When the drag lever of a reel turns a face cam, this piece must rise without turning and lift a knob that pulls the drag tight. Take the knob's seating face as datum and measure down from it.

The cam's two equal ramps, half a turn apart, form a ring from 4.5 to 8.5 mm radius. They meet the piece 6.6 mm below the datum. A shaft runs through the middle: Ø4.96 mm with two flats 4 mm apart, and it does not turn. The knob's skirt surrounds the piece with a 17.6 mm bore, 3.4 mm deep. An O-ring, 15 × 1.5 mm, goes between them to keep out spray and to stop the knob from creeping.

The force is up to 1,370 N while the cam slides beneath, greased. 3,000 a year.

The cam slides under full load, so contact pressure rules the material. A half-round ridge of 3 mm radius runs right across the underside and rests on both ramps at once, which keeps the push central. Each side touches along 4 mm, so 1,370 N gives 171 N/mm, or about 1,400 MPa at the line of contact. That calls for hardened steel: 420 stainless, turned, milled and hardened.

The body is 17.4 mm across, 0.1 mm clear of the knob's bore all round, and 6.6 mm high from ridge to flat top. A hole of 5.1 × 4.1 mm fits over the shaft's flats with 0.05 mm a side, so the piece slides but cannot turn. No milling cutter leaves sharp corners, so the hole's are rounded to 1 mm, for a 2 mm cutter. The shaft, round between its flats, clears them by 0.09 mm.

The O-ring groove is 2 mm wide and 15.1 mm in diameter, centred 1.7 mm below the top, well inside the skirt. It leaves 1.25 mm for a 1.5 mm cord, a squeeze of 17%: enough to seal and to drag on the knob.

The model, in CadQuery:

```python
"""Follower. z runs up along the shaft; the knob's seating face, the datum, is at z = 38.7 (KNOB_SEAT)."""

import cadquery as cq

PIVOT_TOP = 26
LEAN = 18
FREE = 78
STRIKE = -7
GAP = 0.75
AT_STRIKE = 0.5
TAKE_UP, DWELL = 28, (6, 2)  # degrees that close the gap, and of the flat before and after STRIKE
PRESSED = AT_STRIKE * (FREE - TAKE_UP - LEAN) / (FREE - TAKE_UP - STRIKE - DWELL[0])
CAM_Z = PIVOT_TOP + 3
CAM_T = 2
FOLLOWER_R = 8.7
FOLLOWER_HOLE = (5.1, 4.1)
HOLE_CORNER = 1  # radius, for a 2 mm cutter
RIDGE_R = 3
O_RING_Z = 37
O_RING_SEAT = 15.1
RIDGE_Z = CAM_Z + CAM_T + GAP + PRESSED + RIDGE_R + 0.025
KNOB_SEAT = 38.7


def follower_blank():
    low, groove = RIDGE_Z - RIDGE_R - 0.05, O_RING_SEAT / 2
    return (
        cq.Workplane("XZ")
        .polyline([
            (0, low),
            (FOLLOWER_R, low),
            (FOLLOWER_R, O_RING_Z - 1),
            (groove, O_RING_Z - 1),
            (groove, O_RING_Z + 1),
            (FOLLOWER_R, O_RING_Z + 1),
            (FOLLOWER_R, KNOB_SEAT),
            (0, KNOB_SEAT),
        ])
        .close()
        .revolve(360, (0, 0), (0, 1))
    )


disc = cq.Workplane("XY", origin=(0, 0, RIDGE_Z)).circle(FOLLOWER_R + 1).extrude(KNOB_SEAT - RIDGE_Z)
ridge = (
    cq.Workplane("YZ")
    .moveTo(-RIDGE_R, RIDGE_Z)
    .threePointArc((0, RIDGE_Z - RIDGE_R), (RIDGE_R, RIDGE_Z))
    .close()
    .extrude(12, both=True)
)
hole = cq.Workplane("XY", origin=(0, 0, CAM_Z)).rect(*FOLLOWER_HOLE).extrude(KNOB_SEAT - CAM_Z).edges("|Z").fillet(HOLE_CORNER)

result = disc.union(ridge).intersect(follower_blank()).cut(hole)
```
